- Rear journal of a robot arm that swings about 110° between its stops.
- Datum: the arm hub's rear face is z = 0, z outward.
- Hub: a 40 mm pilot stands out 4 mm. Twelve M8 screws on a 63 mm circle come through from inside and stand out 9 mm.
- Bearing: 25 mm bore, 15 mm wide, inner ring 33.6 mm outside. It sits from z = 32 to z = 47 and must stay on this axle while its outer ring slides in the wall.
- The bearing is pressed on before the axle joins the arm.
- A cover's floor stands at z = 52.5.
- Worst load: 7 kN radial at the bearing, when the arm is driven into its stop.
- 80 a year.

At 7 kN the shaft just beyond its root, 24.5 mm from the bearing's middle, sees 7,000 × 0.0245 = 172 N m. On 32 mm diameter that is 53 MPa, which 42CrMo4 carries easily. The piece is turned, its seat ground, and blackened.

A 78 mm flange, 12 mm thick, holds the twelve M8 threads, so no nuts are needed behind the arm. A 40 mm recess, 6 mm deep, takes the hub's pilot. The flange's flat rim also rests on the press anvil while the bearing goes on.

The 32 mm shank stays inside the bearing's inner ring and forms its shoulder at z = 32. A short cone thickens the root. The seat is 25.01 mm for a light press fit. A circlip groove follows directly, and 2.2 mm of shaft beyond the groove backs it. The tip ends at z = 50.5, 2 mm short of the cover.

The part in CadQuery (millimetres):

```python
"""Stub axle."""

import cadquery as cq

LEAD_IN = 0.5
PLATE = 20
WALL_W = 190
HEAD_W = WALL_W + PLATE
FLANGE_Z = -40
FLANGE_PILOT = 40
FLANGE_CIRCLE = 63
FLANGE_SCREWS = 12
HUB_WIDTH = 60
ARM_SPAN = 270
PIVOT_W = HEAD_W + FLANGE_Z  # the gearbox flanges and the elbows' pivot faces
ARM_Y = ARM_SPAN / 2 + HUB_WIDTH / 2 - PIVOT_W
DISC = 78
REAR_BEARING, REAR_BEARING_W = (25, 52, 15, 33.6), 192  # 6205: bore, outside, width, inner ring
STUB_W = ARM_Y + ARM_SPAN / 2 + HUB_WIDTH / 2
STUB_FLANGE, STUB_SHOULDER, STUB_TIP, STUB_GROOVE, RECESS_DEPTH = 12, 32, 3.5, (23.9, 1.3), 6

STUB_SEAT, STUB_JOURNAL = REAR_BEARING_W - STUB_W, REAR_BEARING[0] + 0.01
STUB_END = STUB_SEAT + REAR_BEARING[2] + STUB_TIP

d, clip = STUB_JOURNAL, STUB_SEAT + REAR_BEARING[2]
# the corners (diameter, z) of the section
profile = [
    (0, 0), (DISC, 0), (DISC, STUB_FLANGE),
    (STUB_SHOULDER + 6, STUB_FLANGE), (STUB_SHOULDER, STUB_FLANGE + 3), (STUB_SHOULDER, STUB_SEAT),
    (d, STUB_SEAT), (d, clip),
    (STUB_GROOVE[0], clip), (STUB_GROOVE[0], clip + STUB_GROOVE[1]), (d, clip + STUB_GROOVE[1]),
    (d, STUB_END - LEAD_IN), (d - 2 * LEAD_IN, STUB_END), (0, STUB_END),
]
axle = (
    cq.Workplane("XZ")
    .polyline([(diameter / 2, z) for diameter, z in profile])
    .close()
    .revolve(360, (0, 0), (0, 1))
)

# A bore that fits, with its lead-in.
axle = axle.cut(cq.Workplane("XY").circle(FLANGE_PILOT / 2).extrude(RECESS_DEPTH))
axle = axle.faces("<Z").edges(cq.selectors.RadiusNthSelector(0)).chamfer(LEAD_IN)

screws = (
    cq.Workplane("XY")
    .polarArray(FLANGE_CIRCLE / 2, 0, 360, FLANGE_SCREWS)
    .circle(8 / 2)
    .extrude(STUB_FLANGE)
)
axle = axle.cut(screws)

result = axle
```
